At the driven end of a washing brush, one shaft has to link brush, bearing, gearmotor and a free-running wheel. Distances are from the brush hub's outer face, outward positive.

- Hub: 20 mm bore, from 0 to −50 mm, keyway 6 mm wide, key 32 mm long centred at −25. A screw and washer clamp it from inside.
- Bearing: 20 mm bore, inner ring 28.2 mm outside, from 37.3 to 68.3 mm. It locates the brush endwise.
- Gearmotor, 2.9 kg: 20 mm hollow shaft from 68.5 to 125.5 mm, the same key, centred at 97.
- Set collar and two loose washers: on the shaft from 125.7 to 145.7 mm, the collar held by its set screw. They keep the gearmotor on and the wheel clear of it.
- Wheel, 1.1 kg: 20.2 mm plain bore from 146 to 236 mm. It turns freely and is kept on at its outer end.
- The shaft enters its frame sideways through a 36 mm slot.

It carries 14 N m, reversing, 140 N sideways from the gearmotor and 40 N at the wheel, in constant spray. 50 a year.

Hub, bearing and gearmotor have 20 mm bores and the wheel 20.2 mm, so the shaft is 19.97 mm along its whole length except for one shoulder. Torque gives 16 × 14,000 / (π × 20³) = 9 MPa. Bending at the bearing, about 140 × 0.045 + 40 × 0.14 = 12 N m, gives 15 MPa, so strength doesn't ask for more. Stainless 304 is chosen for the spray.

The shoulder is 26 mm across and runs from 0 to 37.3 mm. One end bears on the hub, the other on the bearing. It is smaller than the inner ring's 28.2 mm, so it touches nothing that stands still, and it passes the 36 mm slot.

Inward the shaft is 49.5 mm long, 0.5 mm less than the hub, so that the screw clamps the hub. Outward it ends at 236.5 mm. A washer screwed to that end keeps the wheel on. Between it and the washers at the collar the wheel has 236.5 − 145.7 − 90 = 0.8 mm of play.

Both ends are tapped M8. The part is turned from bar, and both keyseats, 3.5 mm deep, are milled in one set-up so that they line up.

The model, in CadQuery:

```python
"""Drive journal. Its shoulder bears on the locating bearing."""

import cadquery as cq

HUB_OUT = 50
END_PLAY = 0.5
JOURNAL_END = HUB_OUT + END_PLAY  # from the tyre's middle to the shaft's end, which stands END_PLAY past the wheel's hub
DRIVE_X = 711
LEAD_IN = 0.8  # chamfer on the shaft's ends
SHROUD_L = 1100
PLATE_T = 8
PLATE_IN = SHROUD_L / 2 + 2
PLATE_OUT = PLATE_IN + PLATE_T
DISCS, DISC_T = 169, 6  # the brush's discs, stacked face to face; they set its length
DEPTH_DISC_T = 10
STACK = DISCS * DISC_T
CORE_L = STACK + 2 * DEPTH_DISC_T
FLANGE_T = 8
PILOT_L = 42
JOURNAL_D = 19.97
SHOULDER_D = 26
JOURNAL_X = CORE_L / 2 + FLANGE_T
JOURNAL_IN, JOURNAL_TAP = FLANGE_T + PILOT_L - 0.5, 22
KEY = (6, 6, 32)
KEY_FLOOR = 6.5
HUB_KEY_AT = -25
GEAR_X = 596
GEAR_W = 52
UNIT_I = 15  # height of the bearing's middle
UNIT_SHORT = 12.7  # inner ring from the middle to its short end
UNIT_RING_AT = UNIT_I - UNIT_SHORT


def journal(shoulder, wheel, keys):
    """Drawn from the hub's outer face."""
    collar = cq.Workplane("XY").circle(SHOULDER_D / 2).extrude(shoulder)
    keyseats = (
        cq.Workplane("YZ", origin=(KEY_FLOOR, 0, 0))
        .pushPoints([(0, at) for at in keys])
        .slot2D(KEY[2], KEY[0], 90)
        .extrude(KEY[1])
    )
    return (
        cq.Workplane("XY", origin=(0, 0, -JOURNAL_IN))
        .circle(JOURNAL_D / 2)
        .extrude(JOURNAL_IN + wheel + JOURNAL_END)
        .faces("<Z or >Z")
        .edges()
        .chamfer(LEAD_IN)
        .union(collar)
        .faces("<Z")
        .workplane()
        .cboreHole(6.8, 8, JOURNAL_TAP, JOURNAL_TAP + 4)  # M8
        .faces(">Z")
        .workplane()
        .cboreHole(6.8, 8, JOURNAL_TAP, JOURNAL_TAP + 4)  # M8
        .cut(keyseats)
    )


GEAR_KEY_AT = GEAR_X + GEAR_W / 2 - JOURNAL_X
DRIVE_JOURNAL = (PLATE_OUT + UNIT_RING_AT - JOURNAL_X, DRIVE_X - JOURNAL_X, (HUB_KEY_AT, GEAR_KEY_AT))

result = journal(*DRIVE_JOURNAL)
```
